- Holds the left end of a bench's backrest, which leans 14°.
- Datum: front edge of the bend at arm height; x outward from the face that meets the backrest, y rearward, z up.
- Rear leg: inner face at x 41. A hollow tenon stands 20 mm inward from it, from z −52 to −24 and about y 7 to 36, its front edges bevelled 3.4 mm. A screw boss for a 4.8 mm screw faces inward at x 65.7, y 30.5, z −197. Below z −150 the leg is open inward and takes in the foot; a bracket 0.2 mm in front of the foot, from z −212 up, takes its forward push.
- Below the bend, the line of the leg runs 3.5° rearward as it goes down.
- Backrest: two 30 × 15 mm steel bars enter 32 mm deep, centred 28 and 268 mm up the slope. An M5 screw in the upper bar's rear, at x 20, must allow 2.5 mm of sideways growth.
- Arm cap: beyond x 36.5, from 10 mm below to 19 mm above the bend, measured along the backrest's slope.
- Load: 410 N rearward, 148 mm up the slope.
- Outdoors; 40,000 a year.

Leaning back tries to turn the upright about the tenon. The 410 N acts about 182 mm above it, and the foot screw sits 159 mm below, so the foot sees about 470 N and the tenon about 880 N. The piece is moulded in PP-GF30, which is stiffer than plain PP and creeps less.

It is a channel 37 mm deep. Zigzag ribs keep the open section from twisting: eight above the bend and five below. A closed box would need a core that cannot be drawn past the bend.

The mortise has gussets in its front corners. The tenon's bevels bear on them, so the load does not reach the free edge of the front wall. Corners in the mortise and between the zigzag ribs are rounded by 1.5 mm, since glass-filled PP is notch-sensitive. The arm notch, the cell just above the bend, the bar sockets and the foot's screw well carry load too, and the notch bears 52 to 66 of the 75 N·m at the tenon, so their corners are also rounded by 1.5 mm. The notch's rounds begin 0.5 mm above the arm cap and 1.5 mm below it. The bars' own corners, rounded by 2 mm, clear those of the sockets, and the groove for the upper bar's nut is 3 mm wider than the nut's head, which so clears its rounds.

Flared sockets lead the bars in. The upper bar's screw head stands in a slot and clamps no plastic, so the backrest can grow. A notch clears the arm cap.

CAD program (FreeCAD, mm):

```python
"""Upright left. Origin as in the brief, but outward is -x, z runs up the backrest's 14° slope and y is square to it."""

import FreeCAD as App
import Part
from FreeCAD import Vector
from math import degrees, hypot, radians, tan

WALL = 3  # moulded wall
DRAFT = 0.6
LEAN = 3.5  # legs and long walls lean inward
BACK_LEAN = 14
GAP = 0.3  # play between mouldings
FIT = 0.2  # play on each side of a tube, tongue or shaft in its socket
GROWTH = 2.5  # steel tubes tie the two ends; the long plastic pieces have this room at each end for sun and scatter
LEAD_L, LEAD_ANGLE = 4, 20  # flared mouth of a tube's socket
TAPER, SLOPE = tan(radians(DRAFT)), tan(radians(LEAN))
CLEAR_D = 5.4
NUT_HEAD_D = 10
NUT_HEAD_H = 1
LEG_X = 594
SMALL_EDGE = 1.5
PARTING = 18
BRIDGE_W = 28
REBATE_X = 41
RIB = 2.6
KEY_LOW = 530
KEY_TOP = 558
MORTISE_GUSSET = 4.5
STRONG_RIB = 3.7
UPRIGHT_BOSS, LUG_T = (232.5, 385), 4  # y and z of the upright's screw
ARM_W = 72
ARM_X = PARTING + BRIDGE_W / 2
PLANK_T = 16
END_U = REBATE_X - PLANK_T - GAP
END_X = LEG_X + END_U  # the upright's outer face
KNEE_Y, KNEE_Z, UPRIGHT_X, UPRIGHT_D, UPRIGHT_H, UPRIGHT_EDGE = 202, 582, 553, 37, 312, 4
UPRIGHT_LOW, UPRIGHT_FOOT, UPRIGHT_WALL, ARM_NOTCH = 367, 403, 3.5, (-13, 21)
UPPER_BRACES, LOWER_BRACES, BRACE_SET, CORE_R = 8, 5, 5, 1.5
BACK_H = 296
BACK_RAIL_H = 47
BACK_WEB = 1.5
BACK_GROOVE = 10
BAR_D = 30
BAR_H = 15
BAR_L = 1170
BAR_SCREW_X = 573
BAR_S = BACK_RAIL_H - BACK_GROOVE - BACK_WEB - GAP - BAR_H / 2
BACK_AT = App.Placement(Vector(0, KNEE_Y, KNEE_Z), App.Rotation(Vector(1, 0, 0), -BACK_LEAN))


def upright_y(z):
    """Front face of an upright below its knee."""
    return KNEE_Y + (KNEE_Z - z) * SLOPE


def yz(place, y, z):
    p = place.multVec(Vector(0, y, z))
    return p.y, p.z


def rect(a0, a1, b0, b1):
    return [(a0, b0), (a1, b0), (a1, b1), (a0, b1)]


def at_x(x):
    return App.Placement(Vector(x, 0, 0), App.Rotation(Vector(0, 1, 0), Vector(0, 0, 1), Vector(1, 0, 0)))


def at_y(y):
    return App.Placement(Vector(0, y, 0), App.Rotation(Vector(1, 0, 0), 90))


def closed(corners):
    return [*corners, corners[0]]


def inward(corners, inset):
    """Moves the sides of a counterclockwise outline inward."""
    points = [Vector(a, b, 0) for a, b in corners]
    moved = []
    for before, corner, after in zip(points[-1:] + points[:-1], points, points[1:] + points[:1]):
        u, v = (corner - before).normalize(), (after - corner).normalize()
        moved.append(corner + Vector(0, 0, 1).cross(u + v) * (inset / (1 + u.dot(v))))
    return moved


def enclosed(plane, faces):
    """The solid within faces that are given in the plane's own coordinates."""
    shell = Part.Shell(faces)
    if shell.Volume < 0:  # its faces look inward
        shell.reverse()
    solid = Part.makeSolid(shell)
    solid.Placement = plane
    return solid


def drafted(plane, corners, depth, angle=DRAFT):
    """Extrudes counterclockwise corners from a plane; it narrows on its way, or widens if the angle is negative."""
    inset = abs(depth) * tan(radians(angle))
    start = inward(corners, 0)
    end = [p + Vector(0, 0, depth) for p in inward(corners, inset)]
    sides = [[a, b, d, c] for a, b, c, d in zip(start, start[1:] + start[:1], end, end[1:] + end[:1])]
    return enclosed(plane, [Part.Face(Part.makePolygon(closed(o))) for o in [start, end, *sides]])


def cored(plane, centres, depth, r=CORE_R):
    """Extrudes a round-cornered outline, given by the centres of its rounds, which widens on its way."""
    axis, rise, end_r = Vector(0, 0, 1), Vector(0, 0, depth), r + abs(depth) * TAPER
    following = centres[1:] + centres[:1]
    normals = [(d - c).cross(axis).normalize() for c, d in zip(centres, following)]
    faces, start, end = [], [], []
    for c, d, m, n in zip(centres, following, normals[-1:] + normals[:-1], normals):
        turn = degrees(m.getAngle(n))
        middle = App.Rotation(axis, turn / 2).multVec(m)
        for rim, shift, radius in ((start, Vector(0, 0, 0), r), (end, rise, end_r)):
            a, b = c + shift, d + shift
            rim.append(Part.Arc(a + m * radius, a + middle * radius, a + n * radius).toShape())
            rim.append(Part.makeLine(a + n * radius, b + n * radius))
        faces.append(Part.makeLine(c + m * r, c + rise + m * end_r).revolve(c, axis, turn))
        side = [c + n * r, d + n * r, d + rise + n * end_r, c + rise + n * end_r]
        faces.append(Part.Face(Part.makePolygon(closed(side))))
    faces += [Part.Face(Part.Wire(rim)) for rim in (start, end)]
    return enclosed(plane, faces)


def rounded(corners, r):
    """Centres of the rounds in an outline's corners."""
    return inward(corners, r)


def bevelled(n0, n1, low, high, bevel):
    """A rectangle whose two front corners are cut off."""
    return [(n0 + bevel, low), (n1, low), (n1, high), (n0 + bevel, high), (n0, high - bevel), (n0, low + bevel)]


def level_rib(y0, y1, z, rib=RIB):
    return rect(y0, y1, z - rib / 2, z + rib / 2)


UPRIGHT_W = END_X - UPRIGHT_X


def on_lower_arm(outline):
    """Corners given as depth behind the lower arm's front face and height over the ground."""
    return [yz(BACK_AT.inverse(), upright_y(z) + n, z) for n, z in outline]


def below_knee(inset, low, high):
    return on_lower_arm([(inset, high), (inset, low), (UPRIGHT_D - inset, low), (UPRIGHT_D - inset, high)])


def braced_cells(wall, low, high, count, place=list):
    """Round-cornered cells between zigzag ribs, which keep the open channel from twisting."""
    pitch = (high - low - 2 * BRACE_SET) / count
    slope = pitch / (UPRIGHT_D - 4)
    t = RIB / 2 * hypot(1, slope)
    first, last, back = low + BRACE_SET, high - BRACE_SET, UPRIGHT_D - wall

    # a rib's face at the wall where it starts and at the wall across, over the height of its start
    near, far = slope * (wall - 2) - t, slope * (back - 2) - t
    left, right = (far, near) if count % 2 else (near, far)
    cells = [
        [(wall, low), (back, low), (back, first + far), (wall, first + near)],
        [(wall, last - left), (back, last - right), (back, high), (wall, high)],
    ]
    for k in range(1, count):
        p, side = first + k * pitch, 1 if k % 2 else -1
        tip = UPRIGHT_D / 2 + side * (UPRIGHT_D / 2 - 2 - t / slope)
        across = wall if k % 2 else back
        cells.append([(tip, p), (across, p + side * far), (across, p - side * far)])
    return [rounded(place(cell), CORE_R) for cell in cells]


def upright_pockets():
    """Cells toward the backrest, with a flared socket for each steel tube, and the foot's screw well."""
    floor, bar_end, nut = UPRIGHT_W - WALL, BAR_L / 2 - UPRIGHT_X + 0.5, BAR_SCREW_X - UPRIGHT_X + NUT_HEAD_D / 2 + 1
    shell, socket, narrower = (UPRIGHT_D - BAR_D) / 2 - FIT, BAR_H / 2 + FIT, (floor - bar_end) * TAPER
    edge = socket - narrower + STRONG_RIB / 2
    low, high, rib = BAR_S + edge, BACK_H - BAR_S - edge, STRONG_RIB / 2

    # round-cornered cells: the braced ones, one for each bar and one above them; they reach 0.1 past the channel
    side, top_rib = shell + narrower - 0.1, high + 2 * edge
    cells = braced_cells(side, low + rib, high - rib, UPPER_BRACES)
    for a, b in ((ARM_NOTCH[1] + 3.8, low - rib), (high + rib, top_rib - rib), (top_rib + rib, BACK_H - RIB + 0.1)):
        cells.append(rounded(rect(side, UPRIGHT_D - side, a, b), CORE_R))
    outline = rect(shell + narrower, UPRIGHT_D - shell - narrower, ARM_NOTCH[1] + 3.9, BACK_H - RIB)
    channel = drafted(at_x(floor), outline, -floor - 5, -DRAFT)
    long_edges = [e for e in channel.Edges if e.BoundBox.XMin > floor - 0.1 and e.BoundBox.YLength < 0.1]
    channel = channel.makeChamfer(UPRIGHT_EDGE - 1.8, long_edges)
    pockets = [channel.common(cored(at_x(floor), cell, -floor - 5)) for cell in cells]

    knee = rect(UPRIGHT_WALL, UPRIGHT_D - UPRIGHT_WALL, RIB, BAR_S - socket - STRONG_RIB)
    for outline in (rect(shell + 0.05, UPRIGHT_D - shell - 0.05, BAR_S - socket, BAR_S + CORE_R), knee):
        pockets.append(cored(at_x(bar_end), rounded(outline, CORE_R), -bar_end - 5))
    seat = (UPRIGHT_D + BAR_D) / 2 + NUT_HEAD_H + FIT
    nut_well = level_rib(UPRIGHT_D / 2, seat, BACK_H - BAR_S, NUT_HEAD_D + 2 * CORE_R)  # the nut's head clears the rounds
    pockets.append(cored(at_x(nut), rounded(nut_well, CORE_R), -nut - 5))
    for s in (BAR_S, BACK_H - BAR_S):
        mouth = level_rib(shell + 0.6, UPRIGHT_D - shell - 0.6, s, 2 * socket)
        flare = drafted(at_x(LEAD_L - 0.5), mouth, 0.5 - LEAD_L, -LEAD_ANGLE)
        pockets.append(flare.makeFillet(CORE_R, [e for e in flare.Edges if e.BoundBox.XLength > 1]))

    floor = UPRIGHT_W - LUG_T
    well = below_knee(WALL + 0.7, UPRIGHT_LOW + WALL + 0.7, UPRIGHT_FOOT - WALL)
    screw_at = Vector(floor, *yz(BACK_AT.inverse(), *UPRIGHT_BOSS))
    screw = Part.makeCylinder(CLEAR_D / 2, LUG_T, screw_at, Vector(1, 0, 0))
    return [*pockets, cored(at_x(floor), rounded(well, CORE_R), -floor - 5), screw]


def upright_rear_core():
    """The hollow of the upright's head, and a slot for the head of the upper tube's screw."""
    # the screw is tight on its rivet nut and clamps no plastic: the growing rails spread the uprights as far as the slots reach
    screw_x = BAR_SCREW_X - UPRIGHT_X
    slot_ends = [Vector(screw_x - GROWTH, BACK_H - BAR_S, 0), Vector(screw_x, BACK_H - BAR_S, 0)]
    slot = cored(at_y(UPRIGHT_D - WALL - 1), slot_ends, -50, (NUT_HEAD_D + 1) / 2)
    hollow = rect(WALL + 1, UPRIGHT_W - WALL - 1, BACK_H + 1.4, UPRIGHT_H - WALL - 1)
    return [drafted(at_y(WALL), hollow, -UPRIGHT_D - 50, -DRAFT), slot]


def make_upright_right():
    leg, cap = LEG_X - UPRIGHT_X - GAP, LEG_X + ARM_X - ARM_W / 2 - UPRIGHT_X - 0.7
    knee = UPRIGHT_D * tan(radians((BACK_LEAN + LEAN) / 2))
    outline = [*below_knee(0, UPRIGHT_LOW, KNEE_Z)[:3], (UPRIGHT_D, knee), (UPRIGHT_D, UPRIGHT_H), (0, UPRIGHT_H)]
    upright = drafted(at_x(SMALL_EDGE), outline, UPRIGHT_W - SMALL_EDGE)
    outer_edges = [e for e in upright.Edges if e.BoundBox.XMin > UPRIGHT_W - 0.1 and e.CenterOfMass.z > 0]
    upright = upright.makeChamfer(UPRIGHT_EDGE, outer_edges)
    upright = upright.fuse(drafted(at_x(SMALL_EDGE), outline, -SMALL_EDGE, 45))

    # cut back to the rear leg, with a haunch over the foot, and round the arm cap; the middle cell takes the leg's tenon
    notch = drafted(at_x(cap), rect(-10, UPRIGHT_D + 20, *ARM_NOTCH), UPRIGHT_W, -DRAFT)
    inner_edges = [e for e in notch.Edges if e.BoundBox.XMax < cap + 0.1 and e.BoundBox.ZLength < 0.1]
    notch = notch.makeFillet(CORE_R, inner_edges)  # close to the greatest bending
    upright = (
        upright.cut(drafted(at_x(leg), below_knee(-10, UPRIGHT_FOOT + WALL, KNEE_Z), WALL, -45))
        .cut(drafted(at_x(leg + WALL), below_knee(-10, UPRIGHT_FOOT, KNEE_Z), UPRIGHT_W, -DRAFT))
        .cut(notch)
    )
    wall, low, high = UPRIGHT_WALL, UPRIGHT_FOOT + 0.3, KEY_LOW - STRONG_RIB
    top = [*below_knee(wall, KEY_TOP + STRONG_RIB, KNEE_Z)[1:3], (UPRIGHT_D - wall + 1.6, -1), (wall + 0.3, -1)]
    mortise = on_lower_arm(bevelled(wall, UPRIGHT_D - wall, KEY_LOW + 0.2, KEY_TOP - 0.2, MORTISE_GUSSET))
    cells = [rounded(top, CORE_R), rounded(mortise, CORE_R), *braced_cells(wall, low, high, LOWER_BRACES, on_lower_arm)]
    for cell in cells:
        upright = upright.cut(cored(at_x(WALL), cell, leg))
    for pocket in [*upright_pockets(), *upright_rear_core()]:
        upright = upright.cut(pocket)
    return upright.removeSplitter()


result = make_upright_right().mirror(Vector(0, 0, 0), Vector(1, 0, 0))
Part.show(result)
```
